Paper cups with 90 mm rims fall one at a time from a clear tube, 100 mm outside and 94 mm inside, through a block that stands on a flat stand. Heights count from the stand and positions from the tube's axis: a nylon slide 112 mm wide, from 0.3 to 12.3 mm high, moves 40 mm along x beneath the block's roof, the tube ends at 16 mm, and the flange cemented round it rests on the block 10 mm higher. Four M4 screws pass down through flange and block into the stand at x ±53, y ±60.5, and the next block along y is 140 mm away. The slide pulls with 60 N, and 80 N at its peak, and runs dry, crumbs and wash water included; 300 blocks are needed a year.

Acetal slides on nylon without grease, takes up hardly any water and mills cleanly. For 300 a year, milling from plate is cheaper than a mould.

The block is 130 mm square and 26 mm high, which leaves 10 mm to its neighbour. A channel right through the underside, 113.4 mm wide and 13 mm high, guides the slide with 0.7 mm of play at each side and above. The screws pass through the feet on either side of it.

From above, a socket of 100.3 mm goes down to 16 mm and centres the tube. Its floor, a ring 3 mm thick, carries the tube and roofs the slide. The hole through that ring is 95 mm, 1 mm wider than the tube's bore, so a falling rim never meets a step.

CAD program (FreeCAD, mm):

```python
"""Dropper."""

import FreeCAD as App
import Part
from FreeCAD import Vector

CLEAR = {3: 3.4, 4: 4.5, 5: 5.5, 6: 6.6, 8: 9}


def both(size, middle=0):
    return middle - size, middle + size


def block(xs, ys, zs):
    """A box between two x, two y and two z."""
    (x0, x1), (y0, y1), (z0, z1) = sorted(xs), sorted(ys), sorted(zs)
    return Part.makeBox(x1 - x0, y1 - y0, z1 - z0, Vector(x0, y0, z0))


def disc(d, z0, z1, x=0, y=0):
    return Part.makeCylinder(d / 2, z1 - z0, Vector(x, y, z0))


CUP_TUBE = (100, 3, (16, 588))
DROPPER = (130, 26)
SLIDE = (112, 12)
SLIDE_PLAY = 0.7
TUBE_SOCKET, TUBE_FLANGE = CUP_TUBE[0] + 0.3, (DROPPER[0], 138, 10)
DROPPER_TOP = DROPPER[1] + TUBE_FLANGE[2]
DROPPER_SCREWS = [(x, y) for x in both(53) for y in both(60.5)]
DROPPER_BORE = 95  # wider than the tube's bore, so that no rim finds a step


def make_dropper():
    side, high = DROPPER
    body = block(both(side / 2), both(side / 2), (0, high))
    upright = [e for e in body.Edges if e.BoundBox.ZLength > high / 2]
    body = body.makeFillet(4, upright)
    cuts = [
        block(both(side), both(SLIDE[0] / 2 + SLIDE_PLAY), (0, SLIDE[1] + SLIDE_PLAY + 0.3)),
        disc(DROPPER_BORE, 0, DROPPER_TOP),
        disc(TUBE_SOCKET, CUP_TUBE[2][0], high),
    ]
    cuts += [disc(CLEAR[4], 0, DROPPER_TOP, x, y) for x, y in DROPPER_SCREWS]
    for tool in cuts:
        body = body.cut(tool)
    return body.removeSplitter()


result = make_dropper()
Part.show(result)
```
